One rib in the tailplane of a light aeroplane, 182 mm right of the middle, also carries the elevator's servo through a frame on its right face. With the axis of the 14 mm tailplane spar as datum, the symmetric section is 28 mm thick there; a nose strip begins 60 mm ahead, where it is about 15 mm thick, a hinge spar begins 108 mm behind, where it is 17 mm, and the servo's plug, 16 × 10 mm with its clearance, passes through 42 mm behind on the centre line. The pushrod pulls with up to 50 N, thin film covers both edges, mass at the tail matters, and two are needed a year.

The servo's pull sets this rib apart: it has to take up to 50 N from a frame on one face and hand it to the spars. I cut it by laser from 3 mm plywood, which has the stiffness across its face and gives a sound surface for bonding the frame.

It is 168 mm long, from the nose strip to the hinge spar. The spar's hole is 14.3 mm, so the rib slides along the tube and leaves room for adhesive.

Ahead of the spar nothing but air load acts, so a window 37 mm long takes out the middle and leaves at least 3 mm at top and bottom. Behind the spar the rib stays solid except for the 16 × 10 mm plug opening, because the frame is bonded there and the pull runs through that part to both spars. The edges lie 0.03 mm below the contour to leave room for the film's adhesive.

CAD program (build123d, mm):

```python
"""Elevator servo rib."""

import math
from collections import namedtuple
from build123d import *

Panel = namedtuple("Panel", "foil nose root tip length")  # section, y of the leading edge, chord at both ends, length along x
Tube = namedtuple("Tube", "d bore")
Flap = namedtuple("Flap", "panel chord length hinges")
GLUE = 0.1  # bond line between faces, and round what is set in a drilled hole
FIT, PLAY = 0.2, 0.3  # on the diameter: between a tube and a machined piece, and in a printed or laser-cut seat
IRONED = 0.03  # frame below the contour, for the film's adhesive
TAIL_HALF = [(100, 0, 0), (44, 5.2, 250), (20, 5.2, 180), (6, 3.6, 25), (0, 1.3, 1.6)]  # symmetric, 10% thick
TAIL_FOIL = TAIL_HALF + [(u, -v, r) for u, v, r in reversed(TAIL_HALF)]
EDGE_CUT, EDGE_STRIP = 7, 28  # blunt trailing edge and front of its strip, ahead of the section's point
PLY_RIB = 3
RIB_POST = 8
WINDOW_LENGTH = 70
TAILPLANE = Panel(TAIL_FOIL, 70, 270, 270, 1900)
TAIL_SPAR = Tube(14, 12.8)
TAIL_WEB = 4
NOSE_STRIP = 10
TAIL_VENT, FIN_PEG, FIN_PEG_Y = 3, 6, -102  # vent and peg holes of other tail ribs; this one has neither
TAIL_LEAD_Y = -25
ELEVATOR = Flap(TAILPLANE, 85, 1556, (-710, -410, -105, 105, 410, 710))
HINGE_GAP = 2
HINGE_SPAR = 5
SERVO_MID = 9.25
SERVO_Y = 64
WELL_AT = (-19, SERVO_Y + SERVO_MID)
WELL_REACH = 56
PLUG_WAY = (16, 10)  # through the rib
AHEAD = (Align.MIN, Align.CENTER)
FAR = 1000


def chord(panel, x):
    return panel.root + (panel.tip - panel.root) * x / panel.length


def spot(panel, x, u, v=0):
    """The point at x that lies u per cent of the chord behind the nose and v above the spar."""
    return Vector(x, panel.nose - u * chord(panel, x) / 100, v * chord(panel, x) / 100)


def corners(panel, x, off=0):
    """The section's corners as (y, z), moved outward by off."""
    points = [Vector(*tuple(spot(panel, x, u, v))[1:]) for u, v, _ in panel.foil]
    normals = [Vector(a.Y - b.Y, b.X - a.X).normalized() for a, b in zip(points, points[1:])]
    return [p + (m + n) * (off / (1 + m.dot(n))) for p, m, n in zip(points, normals[:1] + normals, normals + normals[-1:])]


def curve(panel, x, off, start, end):
    """The flats and arcs of a section between two of its places."""
    points = corners(panel, x, off)
    ways = [(b - a).normalized() for a, b in zip(points, points[1:])]
    last, finish = (points[k] + (points[k + 1] - points[k]) * share + ways[k] * more for k, share, more in (start, end))
    edges = []
    for k in range(start[0] + 1, end[0] + 1):
        reach = (panel.foil[k][2] * panel.tip / 100 + off) * math.tan(math.radians(ways[k - 1].get_angle(ways[k])) / 2)
        a, b = points[k] - ways[k - 1] * reach, points[k] + ways[k] * reach
        edges += [Edge.make_line(last, a), Edge.make_tangent_arc(a, ways[k - 1], b)]
        last = b
    return edges + [Edge.make_line(last, finish)]


def section(panel, x=0, off=0):
    cut = EDGE_CUT + 10 * max(-off, 0)
    edges = curve(panel, x, off, (0, 0, cut), (len(panel.foil) - 2, 1, -cut))
    return Face(Wire(edges + [Edge.make_line(edges[-1] @ 1, edges[0] @ 0)]))


def heights(panel, x, y):
    """Bottom and top of the section at y."""
    points = corners(panel, x)
    found = [a.Y + (b.Y - a.Y) * (y - a.X) / (b.X - a.X) for a, b in zip(points, points[1:]) if min(a.X, b.X) <= y < max(a.X, b.X)]
    return min(found), max(found)


def sweep_angle(panel):
    return math.atan((panel.root - panel.tip) / panel.length)


def slopes(panel):
    """How the bottom falls and the top rises ahead of the trailing edge, square to it."""
    (u0, v0, _), (u1, v1, _), (u2, v2, _) = panel.foil[0], panel.foil[1], panel.foil[-2]
    return tuple(rise / math.cos(sweep_angle(panel)) for rise in ((v0 - v2) / (u0 - u2), (v1 - v0) / (u0 - u1)))


def edge_frame(panel, x):
    """On the section's point, with x along the trailing edge."""
    a, b = (spot(panel, s, *panel.foil[0][:2]) for s in (x, x + 1))
    return Plane(a, x_dir=b - a, z_dir=(b - a).cross(Vector(0, 1, 0))).location


def ahead_of_edge(panel, x, distance):
    return spot(panel, x, 100).Y + distance / math.cos(sweep_angle(panel))


def hinge_offset(flap):
    low, high = slopes(flap.panel)
    return Pos(0, flap.chord, flap.chord * (high - low) / 2)


def flap_frame(flap, x):
    """On the hinge line where it crosses x."""
    return edge_frame(flap.panel, x + flap.chord * math.sin(sweep_angle(flap.panel))) * hinge_offset(flap)


def linkage_frame(flap, rib_x):
    """On the hinge line, in the plane of the horn whose servo sits beside the rib at rib_x."""
    hinge = flap_frame(flap, rib_x)
    seat = (hinge * Pos(0, WELL_AT[1])).position.X
    return hinge * Pos((rib_x + PLY_RIB / 2 + GLUE - seat) / math.cos(sweep_angle(flap.panel)) + WELL_REACH, 0)


def windows(panel, x, front, back, web):
    """Lightening windows in a row."""
    count = max(round((front - back) / WINDOW_LENGTH), 1)
    pitch = (front - back + RIB_POST) / count
    with BuildSketch() as sketch:
        for k in range(count):
            a, b = front - k * pitch, front - (k + 1) * pitch + RIB_POST
            (a0, a1), (b0, b1) = heights(panel, x, a), heights(panel, x, b)
            Polygon((a, a0 + web), (a, a1 - web), (b, b1 - web), (b, b0 + web), align=None)
        fillet(sketch.vertices(), 2.5)
    return sketch.sketch


def servo_cutout(flap, x):
    """Where the servo's plug passes the rib."""
    middle = (linkage_frame(flap, x) * Pos(-WELL_REACH, WELL_AT[1])).position
    return middle.Y, middle.Z, *PLUG_WAY


def spar_front(flap):
    """y of a tail surface's hinge spar, where the ribs end."""
    return ahead_of_edge(flap.panel, 0, flap.chord + HINGE_GAP + HINGE_SPAR + IRONED)


flap = ELEVATOR
t = PLY_RIB
spar = TAIL_SPAR
full = False
servo = True
closed = False
peg = False

panel = flap.panel
rear = ahead_of_edge(panel, 0, EDGE_STRIP + IRONED) if full else spar_front(flap)
with BuildPart() as rib:
    with BuildSketch(Plane.YZ):
        add(section(panel, 0, -IRONED))
        with Locations((rear, 0)):
            Rectangle(panel.nose - NOSE_STRIP - IRONED - rear, FAR, align=AHEAD, mode=Mode.INTERSECT)
        Circle((spar.d + PLAY) / 2, mode=Mode.SUBTRACT)
        if not closed:
            add(windows(panel, 0, panel.nose - NOSE_STRIP - 7, 16, TAIL_WEB), mode=Mode.SUBTRACT)
        if servo:
            y, z, w, h = servo_cutout(flap, 0)
            with Locations((y, z)):
                Rectangle(w, h, mode=Mode.SUBTRACT)
        elif closed:
            with Locations((TAIL_LEAD_Y, 0)):
                Circle(TAIL_VENT / 2, mode=Mode.SUBTRACT)
        else:
            add(windows(panel, 0, -16, FIN_PEG_Y + 2 * FIN_PEG if peg else spar_front(flap) + 8, TAIL_WEB), mode=Mode.SUBTRACT)
        if peg:
            with Locations((FIN_PEG_Y, 0)):
                Circle((FIN_PEG + FIT) / 2, mode=Mode.SUBTRACT)
    extrude(amount=t / 2, both=True)

result = rib.part
```
